Needed: the base of a small servo, 200,000 a year. It closes the motor room, takes the heads of the case screws and helps to clamp the lead. Heights are from the base's underside, x from the middle, in mm.
- Meets the case at 7.0, outline 40.15 × 20.15. The case has a rebate there, 39.15 × 19.15, up to 7.5.
- Four 2 mm screws at 35.4 × 15.2, heads 3.5 × 1.3, at most 0.2 proud of the base.
- A circuit board lies with its underside at 2.0. Its free end, from x = −15 to −18, needs support. At x = 9.75 the motor's tail and tabs reach down to 1.5.
- The lead leaves at x = −20, height 5.1, in a rubber neck 5.4 wide and 3.2 high. The case presses it from above down to 6.45; this part must press it equally from below, and slide over it from beneath.
- Dry indoor use.

A shallow tray at this volume is a straight-pull moulding, in PBT-GF30 for stiffness under the screw heads. Walls are 1.1 mm and the floor 1.0 mm, which leaves 0.5 mm under the motor's tail.

Each corner has an open recess 1.2 mm deep, so the 1.3 mm heads stand 0.1 mm proud. Over the recesses the floor is raised to 2.0 mm, which keeps 0.8 mm of plastic there. The two raised pads at the lead end are also what the board's free end rests on.

The lead's notch is 5.6 mm wide with its floor at 3.75 mm. The neck's natural underside is at 3.5 mm, so it is squeezed by 0.25 mm from below. The notch flares at its mouth, to gather the rubber as the cover slides on.

A 0.5 mm lip, with 0.1 mm of play, enters the case's rebate, and the lower edges are rounded by 1.5 mm.

The part in FreeCAD (millimetres):

```python
"""Bottom cover."""

from math import cos, radians, sin, tan

import FreeCAD as App
import Part
from FreeCAD import Vector

case_length = 40
case_width = 20
corner_radius = 1.5
bottom_seam, top_seam, seam_gap = 7, 23.8, 0.1
draft_angle = 0.5  # the walls lean by this much
wall, inner_radius = 1.1, 0.4
lap_height, lap_width, lap_play = 0.5, 0.5, 0.1  # half-lap joint at both seams
lead_in, small_lead_in = 0.3, 0.15
lean = tan(radians(draft_angle))
swell = (top_seam - bottom_seam) * lean
foot_size = (case_length + swell, case_width + swell, corner_radius + swell)  # outline at the bottom seam
base_radius, screw_recess_depth, screw_recess_radius = 1.5, 1.2, 2.3
screw_pitch_x, screw_pitch_y = 35.4, 15.2
screw_places = [(sx * screw_pitch_x / 2, sy * screw_pitch_y / 2) for sx in (-1, 1) for sy in (-1, 1)]
floor, post_radius = 1, 1.9
screw_hole_d = 2.25
deck_under = 20.8
rib_wall = 0.9
pocket_play = 0.1
motor_length = 18
motor_z = deck_under - motor_length
board_thickness = 0.8
board_z = motor_z - board_thickness
lead_z = 5.1
neck_section = (5.4, 3.2)
neck_squeeze = 0.25
end_wall_x = -foot_size[0] / 2
notch_width, notch_floor = neck_section[0] + 2 * pocket_play, lead_z - neck_section[1] / 2 + neck_squeeze
tongue_z = 2 * lead_z - notch_floor


def arc_points(x, y, radius, angles=(0, 45, 90)):
    """Start, middle and end of an arc about (x, y)."""
    return [(x + radius * cos(radians(a)), y + radius * sin(radians(a))) for a in angles]


def ring(quarter, z):
    """A closed wire at height z: the arcs of one quarter, mirrored to all four and joined by lines."""
    arcs = []
    for sx, sy in ((1, 1), (-1, 1), (-1, -1), (1, -1)):
        part = [[Vector(sx * x, sy * y, z) for x, y in arc] for arc in quarter]
        if sx * sy < 0:
            part = [arc[::-1] for arc in part[::-1]]
        arcs += part
    edges = []
    for arc, following in zip(arcs, arcs[1:] + arcs[:1]):
        edges.append(Part.Arc(*arc).toShape())
        edges.append(Part.LineSegment(arc[2], following[0]).toShape())
    return Part.Wire(edges)


def edges_at(shape, z):
    """The edges that lie at height z."""
    return [e for e in shape.Edges if abs(e.CenterOfMass.z - z) < 0.001]


def outline(size, z, inset=0):
    """The case's rounded outline at height z."""
    length, width, radius = size
    return ring([arc_points(length / 2 - radius, width / 2 - radius, radius - inset)], z)


def corners(radius):
    """Four corner pieces, each rounded about its case screw."""
    piece = Part.Face(outline((4 * radius, 4 * radius, radius), 0))
    x, y = screw_pitch_x / 2 + radius, screw_pitch_y / 2 + radius
    return [piece.translated(Vector(sx * x, sy * y, 0)) for sx in (-1, 1) for sy in (-1, 1)]


def room(size, z, inset=0, posts=post_radius):
    """The inside of the case at height z, between its walls and screw posts."""
    length, width = size[0] - 2 * (wall + inset), size[1] - 2 * (wall + inset)
    x, y = screw_pitch_x / 2, screw_pitch_y / 2
    post = posts + inset
    radius = inner_radius + 0.1
    return ring([
        arc_points(length / 2 - radius, y - post - radius, radius),
        arc_points(x, y, post, (270, 225, 180)),
        arc_points(x - post - radius, width / 2 - radius, radius),
    ], z)


def hollow(size, mouth, end, inset=0, posts=post_radius):
    """A room that narrows from its mouth by the draft and is rounded at its far end."""
    far_end = room(size, end, inset + lean * abs(end - mouth), posts)
    space = Part.makeLoft([far_end, room(size, mouth, inset, posts)], True, True)
    return space.makeFillet(inner_radius, edges_at(space, end))


def blind_hole(d, mouth, bottom, x=0, y=0, chamfer_size=small_lead_in):
    """A blind hole, bored upwards, with a lead-in at its mouth."""
    start = Vector(x, y, mouth)
    bore = Part.makeCylinder(d / 2, bottom - mouth, start)
    return bore.fuse(Part.makeCone(d / 2 + chamfer_size, d / 2, chamfer_size, start))


def lead_notch(x, top):
    """The grommet's seat in the end wall."""
    seat = Part.makeBox(2 * wall, notch_width, top - notch_floor, Vector(x, -notch_width / 2, notch_floor))
    lower = [e for e in edges_at(seat, notch_floor) if abs(abs(e.CenterOfMass.y) - notch_width / 2) < 0.001]
    return seat.makeFillet(0.5, lower)


rim = bottom_seam + lap_height
body_top = bottom_seam - seam_gap
cover = Part.makeLoft([outline(foot_size, 0, body_top * lean), outline(foot_size, body_top)], True, True)
cover = cover.makeFillet(base_radius, edges_at(cover, 0))
for piece in corners(screw_recess_radius):
    cover = cover.cut(piece.extrude(Vector(0, 0, screw_recess_depth)))

# Lip and hollow; two of the pads over the screw recesses carry the board's free end
lip = Part.Face(outline(foot_size, body_top, lap_width + lap_play)).extrude(Vector(0, 0, lap_height + seam_gap))
lip = lip.makeChamfer(small_lead_in, edges_at(lip, rim))
cover = cover.fuse(lip).removeSplitter()
cover = cover.cut(hollow(foot_size, rim, board_z))
cover = cover.cut(hollow(foot_size, board_z, floor, inner_radius + 0.1, screw_recess_radius + rib_wall - inner_radius))
for x, y in screw_places:
    cover = cover.cut(blind_hole(screw_hole_d, screw_recess_depth, rim, x, y))

# The grommet's notch, flared at its mouth
cover = cover.cut(lead_notch(end_wall_x, rim))
flare = Part.Face(Part.makePolygon([
    Vector(end_wall_x, -notch_width / 2, tongue_z),
    Vector(end_wall_x, notch_width / 2, tongue_z),
    Vector(end_wall_x, notch_width / 2 + 2 * lead_in, rim),
    Vector(end_wall_x, -notch_width / 2 - 2 * lead_in, rim),
    Vector(end_wall_x, -notch_width / 2, tongue_z),
]))
cover = cover.cut(flare.extrude(Vector(2 * wall, 0, 0)))

result = cover.removeSplitter()
Part.show(result)
```
